- Holds five micro servos in a robot hand's forearm. 5,000 a year.
- Datum: x toward the palm, z up from the forearm's base.
- Shafts point to +x, at (y, z): (-16.5, 172.5) and (19, 172.5), cases upward; (-14.5, 148.5), case toward -y; (14.5, 148.5) and (9.5, 124.5), cases toward +y.
- Servo: case 22.8 x 12.2, its middle 5.3 from the shaft; ears from x = 0 to 2.4, holes 28 apart. Leads leave at the rear. Spools turn from x = 10.7.
- Forearm posts end at x = 2.4, at (±28.7, 180) and (±17, 136.5), with spigots 4.1 to 4.45 across, 2 high, bored for 2.9 screws.
- A cover rests on this part at x = 16.3, at (±29.7, 136) and (±31, 158.5).
- Shell bosses, 6.3 across, stand at (±37, 169) and (±45.5, 128).
- Stalled, the lines pull 181 N toward +z at x = 13.1.

The leads leave at the rear, so the servos come in from behind and their ears seat on the frame's back face. No lead has to pass a window.

The pull acts 10.7 mm in front of that face: 181 x 10.7 = 1,940 N mm. Over 43.5 mm between the post rows, that lifts the lower edge with 45 N, which two screws hold. The 181 N itself goes into the spigots. If the upper two took it all, they would bear 90 / (4.3 x 2) = 10 MPa, fine for ABS.

Five windows leave little plate, so a 2 mm plate alone would twist. A rim 1.4 mm thick and a middle rib stand 4 mm above it. The screw posts for the ears end at x = 9.9, 0.8 short of the spools, and give a 9.5 mm screw 7.1 mm of grip. Four taller posts carry the cover. Everything draws along x, so one injection mould forms it without slides.

CAD program (CadQuery, mm):

```python
"""Servo frame. The servos go in from behind, so that their leads needn't pass it."""

import math
import cadquery as cq

LARGE_CLEAR = 3.3
SMALL_PILOT, SMALL_BOSS = 1.7, 4.6
both_sides = lambda *spots: [(way * y, z) for y, z in spots for way in (-1, 1)]
SERVO_L = 22.8
SERVO_W = 12.2
SERVO_NOSE = 6.1
EAR_T = 2.4
EAR_SCREWS = 28
SERVOS = {  # y and z of the shaft, and the way the case points
    "thumb": (-16.5, 172.5, (0, 0, 1)), "index": (-14.5, 148.5, (0, -1, 0)), "middle": (9.5, 124.5, (0, 1, 0)),
    "ring": (14.5, 148.5, (0, 1, 0)), "little": (19, 172.5, (0, 0, 1)),
}
FRAME_T = 2
FRAME_RIM = 8.4
FRAME_RIM_T = 1.4
EAR_POST = 9.9
FRAME_X, FRAME_PILOT, FRAME_PAD = EAR_T + FRAME_T, (4.6, 2), (7, 5.8)  # the posts' spigots, and the pads (diameter, x) in which they take the frame's pull
FRAME_OUTLINE = [(0, 115.5, 3), (31, 115.5, 2), (31, 133, 6), (36.7, 141.5, 4), (36.7, 153, 2), (33.3, 161, 3), (33.3, 183, 3), (23, 194.7, 2),
                 (-23, 194.7, 2), (-33.3, 183, 3), (-33.3, 161, 3), (-36.7, 153, 2), (-36.7, 141.5, 4), (-31, 133, 3), (-10, 130.5, 3)]
SPINE_Y, SPINE_Z = (0, 1.4), (126, 194)  # a rib as high as the rim, from the lowest servo's ear post to the top
UPPER_POSTS, LOWER_POSTS = both_sides((28.7, 180)), both_sides((17, 136.5))
FRAME_SCREWS, COVER_SCREWS = UPPER_POSTS + LOWER_POSTS, both_sides((29.7, 136), (31, 158.5))
COVER_POST = 16.3


def tan(degrees):
    return math.tan(math.radians(degrees))


def post(y, z, x_free, x_root, d, draft=0.6):
    """A boss or a core pin, d across at its free end."""
    length = abs(x_root - x_free)
    return cq.Solid.makeCone(d / 2, d / 2 + length * tan(draft), length, cq.Vector(x_free, y, z), cq.Vector(x_root - x_free, 0, 0))


def pilot(y, z, x_mouth, x_end, d):
    """A cored hole along -x for a thread-forming screw, with a lead-in."""
    r, depth = d / 2, x_mouth - x_end
    profile = [(0, -1), (r + 0.3, -1), (r + 0.3, 0), (r, 0.4), (r - 0.009 * depth, depth), (0, depth)]
    return (
        cq.Workplane("XY")
        .polyline([(x_mouth - down, radius) for radius, down in profile])
        .close()
        .revolve(360, (0, 0), (1, 0))
        .translate((0, y, z))
    )


def rib(y0, y1, z0, z1, x_free, x_root, draft=0.6):
    more = abs(x_root - x_free) * tan(draft)
    return (
        cq.Workplane("YZ", origin=(x_free, (y0 + y1) / 2, (z0 + z1) / 2))
        .rect(y1 - y0, z1 - z0)
        .workplane(offset=x_root - x_free)
        .rect(y1 - y0 + 2 * more, z1 - z0 + 2 * more)
        .loft(ruled=True)
    )


def loop(corners, x, grow=0.0):
    """An outline across x through rounded corners (y, z, radius) that run anticlockwise, grown outward."""
    spots, arcs = [cq.Vector(x, y, z) for y, z, _ in corners], []
    for a, p, b, (*_, r) in zip(spots[-1:] + spots, spots, spots[1:] + spots, corners):
        u, v = (p - a).normalized(), (b - p).normalized()
        reach = r * math.tan(u.getAngle(v) / 2)
        start = p - u * reach + cq.Vector(0, u.z, -u.y) * grow
        end = p + v * reach + cq.Vector(0, v.z, -v.y) * grow
        arcs.append(cq.Edge.makeTangentArc(start, u, end))
    return cq.Wire.assembleEdges(
        [edge for a, b in zip(arcs, arcs[1:] + arcs) for edge in (a, cq.Edge.makeLine(a.endPoint(), b.startPoint()))]
    )


def drafted(corners, x0, x1, grow, draft):
    """That outline drawn from x0, where it is grown, to x1, narrowing by the draft."""
    return cq.Solid.makeLoft([loop(corners, x0, grow), loop(corners, x1, grow - abs(x1 - x0) * tan(draft))], True)


def servo_place(digit):
    y, z, way = SERVOS[digit]
    return cq.Location(cq.Plane((0, y, z), way, (1, 0, 0)))


SERVO_MIDDLE = SERVO_L / 2 - SERVO_NOSE
EAR_HOLES = [(SERVO_MIDDLE + way * EAR_SCREWS / 2, 0) for way in (-1, 1)]


def ear_spots():
    places = [servo_place(digit) * cq.Location(cq.Vector(*hole, 0)) for digit in SERVOS for hole in EAR_HOLES]
    return [place.toTuple()[0][1:] for place in places]


def pocket(x, more):
    outline = cq.Sketch().rect(SERVO_L + more, SERVO_W + more).vertices().fillet(0.6)
    return outline.moved(cq.Location(cq.Vector(SERVO_MIDDLE, 0, x)))


window = (
    cq.Workplane("XY")
    .placeSketch(pocket(EAR_T, 1.2), pocket(EAR_T + 0.4, 0.4), pocket(EAR_POST, 0.4))
    .loft(ruled=True)
    .val()
)

frame = (
    cq.Workplane(obj=drafted(FRAME_OUTLINE, EAR_T, FRAME_RIM, 0, 1))
    .cut(cq.Workplane(obj=drafted(FRAME_OUTLINE, FRAME_RIM, FRAME_X, -FRAME_RIM_T, 1)))
    .union(rib(*SPINE_Y, *SPINE_Z, FRAME_RIM, FRAME_X))
)
for y, z in ear_spots():
    frame = frame.union(cq.Workplane(obj=post(y, z, EAR_POST, EAR_T, SMALL_BOSS - 0.4)))
for y, z in COVER_SCREWS:
    frame = frame.union(cq.Workplane(obj=post(y, z, COVER_POST, EAR_T, SMALL_BOSS)))
for y, z in FRAME_SCREWS:
    frame = frame.union(cq.Workplane(obj=post(y, z, FRAME_PAD[1], EAR_T, FRAME_PAD[0])))

for digit in SERVOS:
    frame = frame.cut(cq.Workplane(obj=window.moved(servo_place(digit))))
for y, z in ear_spots():
    frame = frame.cut(cq.Workplane(obj=post(y, z, EAR_POST + 1, EAR_T - 1, SMALL_PILOT - 0.1)))
for y, z in FRAME_SCREWS:
    frame = frame.cut(cq.Workplane(obj=post(y, z, FRAME_PAD[1] + 1, EAR_T, LARGE_CLEAR)))
    frame = frame.cut(cq.Workplane(obj=post(y, z, EAR_T + FRAME_PILOT[1] + 0.1, EAR_T, FRAME_PILOT[0] - 0.3, 5)))
for y, z in COVER_SCREWS:
    frame = frame.cut(pilot(y, z, COVER_POST, FRAME_X, SMALL_PILOT))

result = frame
```
